Please design the floor that ties a 110 kg greenhouse robot to its four wheels. Datum: centre line (x) and front face of the shell (y), in mm.

- Steering units, 80 across, pass through at x ±198, y 110 and 514. Each has four M8 bolts on a 100 circle, at 45°.
- Eight 25 mm square steel posts are welded on at x ±100, y 47.5, 177.5, 416 and 593.
- The shell is 1.5 thick. Its inner faces are 517 × 621 apart, with corners rounded to 28.5. M4 screws hold them 22 above the floor's underside (12 in front): sides y 190, 245, 379, 434; front x 0, ±162; rear x 0, ±170.
- Electrical boxes need 30 M4 threads, placed by their drawings, and four M16×1.5 glands at x ±18, y 181 and 413.

A wheel pushes up with 710 N at full bump and drags 200 N at floor level, 278 below. Humid air. Ten a year.

The posts are steel and get welded on, so the tray is S235 too. It is cut by laser from 4 mm sheet, bent, tapped, and powder coated with the finished frame, its threads plugged. The front rim's three holes are drilled after bending: they lie just over 2 mm from the bend, which would pull them oval.

A wheel's drag makes 200 × 0.278 = 56 Nm at its steering unit, up to 560 N in one M8 as the wheel steers. Four rims, 35 mm high, stiffen the sheet and give the shell something to screw to. They end 40 mm short of the shell's outer corners, and the floor's corners are cut off between them, so the rims never meet in bending and clear the rounded shell.

The steering units get 80.4 mm holes, which leave 12 mm of flat before the bend. M4 threads are cut straight into the sheet, where 4 mm gives almost six turns, so there are no loose nuts under the boxes. A 5 mm hole under each post vents the closed tube.

The model, in CadQuery:

```python
"""Tray."""

import math
import cadquery as cq

BODY_W = 520
BODY_L = 624
SKIRT_T = 1.5
SECTION_L = BODY_L / 3
INNER_X = BODY_W / 2 - SKIRT_T
TRAY_Z, TRAY_T, TRAY_RIM, TRAY_CORNER = 278, 4, 35, 40
POST_X = 100
ARM_RAIL_Y = (47.5, 177.5)
CROSS_RAIL_Y = (2 * SECTION_L, 593)
LOW_SCREW_Z = 300
END_SCREW_X = (-170, 0, 170)
SKIRT_SCREW_Y, SIDE_SCREW_Y = (70, 190), (245, BODY_L - 245)
FRONT_SCREW_X, FRONT_SCREW_Z = (-162, 0, 162), 290
SCREW_D = 4
GLAND_THREAD = 16
GLAND_X = 18
GLAND_Y = 116
TRACK, AXLE_Y = 396, (110, BODY_L - 110)
STEER_D = 80
STEER_PCD = 100
STEER_BOLT_CLEARANCE = 9
BATTERY = (220, 180, 190)
BATTERY_Y = 297
STRAP_T = 2
STRAP_FOOT = 24
STRAP_Y = 55
BATTERY_STOP_X = 60
SHELF_X = 186
SHELF_POSTS = (72, 186)


def both(half):
    return -half, half


def grid(dx, dy):
    return [(x, y) for x in sorted({-dx / 2, dx / 2}) for y in sorted({-dy / 2, dy / 2})]


def places(screws, at):
    return [(x + u, y + v) for x, y in at for u, v in screws]


def polar(radius, angle):
    return radius * math.cos(math.radians(angle)), radius * math.sin(math.radians(angle))


def circle_of(pcd, count, start=0):
    return [polar(pcd / 2, start + 360 * k / count) for k in range(count)]


ARM_CONTROLLER = places(grid(162, 60), [(0, 112)])
COMPUTER = places(grid(172, 100), [(0, 505)])
WHEEL_DRIVER = places(grid(0, 152), [(x, BATTERY_Y) for x in both(SHELF_X)])
SAFETY_RELAY = places(grid(0, 108), [(-128, 510)])

WHEELS = [(x, y) for y in AXLE_Y for x in both(TRACK / 2)]
POSTS = [(x, y) for y in ARM_RAIL_Y + CROSS_RAIL_Y for x in both(POST_X)]
STEER_BOLTS = circle_of(STEER_PCD, 4, 45)
STRAP_SCREW_X = BATTERY[0] / 2 + STRAP_T + STRAP_FOOT - 7
STRAP_SCREWS = places(grid(2 * STRAP_SCREW_X, 2 * STRAP_Y), [(0, BATTERY_Y)])
BATTERY_STOPS = places(grid(2 * BATTERY_STOP_X, BATTERY[1] + 8), [(0, BATTERY_Y)])
GLANDS = places(grid(2 * GLAND_X, 2 * GLAND_Y), [(0, BATTERY_Y)])
SHELF_FEET = places(grid(*SHELF_POSTS), [(x, BATTERY_Y) for x in both(SHELF_X)])
TRAY_FLAT = (INNER_X - 2 * TRAY_T, BODY_L / 2 - SKIRT_T - 2 * TRAY_T)
TRAY_FLANGE = (BODY_W / 2 - TRAY_CORNER, BODY_L / 2 - TRAY_CORNER)
LOW_SCREW_Y = (SKIRT_SCREW_Y[1], *SIDE_SCREW_Y, BODY_L - SKIRT_SCREW_Y[1])


def upstand(thickness, height, plane, at):
    """The section of a flange that is bent up from a sheet's edge, on a radius of one thickness."""
    outer, c = 2 * thickness, math.sqrt(0.5)
    return (
        cq.Workplane(plane, origin=at)
        .moveTo(0, 0)
        .threePointArc((outer * c, outer - outer * c), (outer, outer))
        .lineTo(outer, height)
        .lineTo(thickness, height)
        .lineTo(thickness, outer)
        .threePointArc((thickness * c, outer - thickness * c), (0, thickness))
        .close()
    )


def floor_holes(points, d):
    return cq.Workplane("XY").pushPoints(points).circle(d / 2).extrude(TRAY_T)


(x, y), (end, side), mid = TRAY_FLAT, TRAY_FLANGE, BODY_L / 2
corners = [(x, -side), (x, side), (end, y), (-end, y), (-x, side), (-x, -side), (-end, -y), (end, -y)]
tray = cq.Workplane("XY", origin=(0, mid, 0)).polyline(corners).close().extrude(TRAY_T)

side_flange = upstand(TRAY_T, TRAY_RIM, "XZ", (x, mid, 0)).extrude(side, both=True)
end_flange = upstand(TRAY_T, TRAY_RIM, "YZ", (0, mid + y, 0)).extrude(end, both=True)
tray = (
    tray.union(side_flange)
    .union(side_flange.mirror("YZ"))
    .union(end_flange)
    .union(end_flange.mirror("XZ", (0, mid, 0)))
)

mounts = ARM_CONTROLLER + COMPUTER + WHEEL_DRIVER + SAFETY_RELAY + STRAP_SCREWS + BATTERY_STOPS + SHELF_FEET
tray = (
    tray.cut(floor_holes(WHEELS, STEER_D + 0.4))
    .cut(floor_holes(places(STEER_BOLTS, WHEELS), STEER_BOLT_CLEARANCE))
    .cut(floor_holes(POSTS, 5))  # the posts vent through the tray
    .cut(floor_holes(mounts, SCREW_D))
    .cut(floor_holes(GLANDS, GLAND_THREAD))
)

side_screws = (
    cq.Workplane("YZ")
    .pushPoints([(v, LOW_SCREW_Z - TRAY_Z) for v in LOW_SCREW_Y])
    .circle(SCREW_D / 2)
    .extrude(INNER_X, both=True)
)
end_screws = (
    cq.Workplane("XZ", origin=(0, BODY_L - SKIRT_T, 0))
    .pushPoints([(u, LOW_SCREW_Z - TRAY_Z) for u in END_SCREW_X])
    .circle(SCREW_D / 2)
    .extrude(TRAY_T)
)
front_screws = (
    cq.Workplane("XZ", origin=(0, SKIRT_T, 0))
    .pushPoints([(u, FRONT_SCREW_Z - TRAY_Z) for u in FRONT_SCREW_X])
    .circle(SCREW_D / 2)
    .extrude(-TRAY_T)
)

result = tray.cut(side_screws).cut(end_screws).cut(front_screws)
```
